Six M6 screws of class 12.9, each pulling about 15 kN, clamp a robot's swing reducer to its cast aluminium base through an 11 mm web, and the casting must not see more than 130 MPa under them. The screws stand on a 36 mm circle in 6.6 mm holes, at the bottom of a round well 50 mm across; two dowel slots, 6 mm wide, break the web's surface on the same circle, and the reducer's threads are 11 mm deep, with screws 25 mm long. Design what goes between screw heads and casting, for 50 robots a year.

A 10 mm screw head over a 6.6 mm hole bears on 44 mm², so 15 kN would press the aluminium with 340 MPa. Six loose washers have little room to grow, so one common ring carries all the heads.

It is 49.5 mm outside, which centres it in the well, and 21 mm inside. Less the screw holes and the two dowel slots, 1,308 mm² bears on the casting: 90 kN / 1,308 mm² = 69 MPa on average. Round each head it is more. Spreading at 30° through 4 mm of ring, the pull widens from 10 mm to 14.6 mm across; less the screw hole and what the nearest slot and the ring's rim cut off, that is about 128 mm², and 15 kN / 128 mm² = 117 MPa, still under 130 MPa.

The ring must be hard, or the heads would sink into it instead, so it is wear steel of 450 HB. At 4 mm thick it leaves 25 - 4 - 11 = 10 mm of screw in the reducer's 11 mm threads. Laser cutting makes outline and holes in plate that is too hard to drill easily. The ring is tumbled to remove burrs, then blackened.

CAD program (build123d, mm):

```python
"""Hub 1 ring. Spreads the pull of a hub's screws over the casting"""

import math
from collections import namedtuple
from build123d import *

def polar(r, angle):
    return r * math.cos(math.radians(angle)), r * math.sin(math.radians(angle))


def bolt_circle(d, count, start=0):
    return [polar(d / 2, start + 360 * k / count) for k in range(count)]


CLEAR = {2.5: 2.9, 3: 3.4, 4: 4.5, 5: 5.5, 6: 6.6, 8: 9, 10: 12, 12: 14}  # clearance holes
Reducer = namedtuple("Reducer", "size od flange body length pcd screw count out out_pcd out_screw out_count out_depth pilot spigot wave cup grams")
SIZE_25 = Reducer(25, 107, 10, 86, 34, 96, 5, 10, 63, 42, 8, 8, 14, 67, 4, 60, 18, 1500)
SIZE_20 = Reducer(20, 93, 10, 72, 28, 82, 5, 8, 52, 36, 6, 6, 11, 56, 5, 49, 15, 980)
SIZE_17 = Reducer(17, 79, 8, 63, 29, 71, 4, 8, 44, 28, 5, 6, 10, 48, 5, 41, 15, 680)
SIZE_14 = Reducer(14, 74, 7, 54, 19, 64, 3, 8, 45, 34, 3, 8, 4.5, 54, 26, 18, 0, 700)  # hollow shaft; it has no dowels: its eight screws, at 1.7 N m, hold three times the peak torque
HUB_RINGS, HUB_RING_T = {SIZE_25: (24, 60), SIZE_20: (21, 49.5), SIZE_17: (14, 39.5), SIZE_14: (22, 41.5)}, 4  # hard rings under the hub screws keep the castings below 130 MPa
ALONG_Z = Plane.XY
FLIP = Rot(180, 0, 0)
CUT = Mode.SUBTRACT


def rod(plane, d, start, end, points=((0, 0),), mode=Mode.ADD):
    """Round bosses along the plane's normal."""
    with Locations(*[plane.location * Pos(u, v, (start + end) / 2) for u, v in points]):
        Cylinder(d / 2, abs(end - start), mode=mode)


def bore(plane, d, mouth, floor, points=((0, 0),), lead=0):
    """Holes along the plane's normal, with a lead-in chamfer at the mouth."""
    rod(plane, d, mouth, floor, points, CUT)
    if lead:
        with Locations(*[plane.location * Pos(u, v, mouth) * (FLIP if floor < mouth else Pos()) for u, v in points]):
            Cone(d / 2 + lead, d / 2 - lead, 2 * lead, align=(Align.CENTER, Align.CENTER, Align.MIN), mode=CUT)


def output_holes(r):
    return bolt_circle(r.out_pcd, r.out_count)


r = SIZE_20

with BuildPart() as ring:
    rod(ALONG_Z, HUB_RINGS[r][1], 0, HUB_RING_T)
    bore(ALONG_Z, HUB_RINGS[r][0], 0, HUB_RING_T)
    bore(ALONG_Z, CLEAR[r.out_screw], 0, HUB_RING_T, output_holes(r))

result = ring.part
```
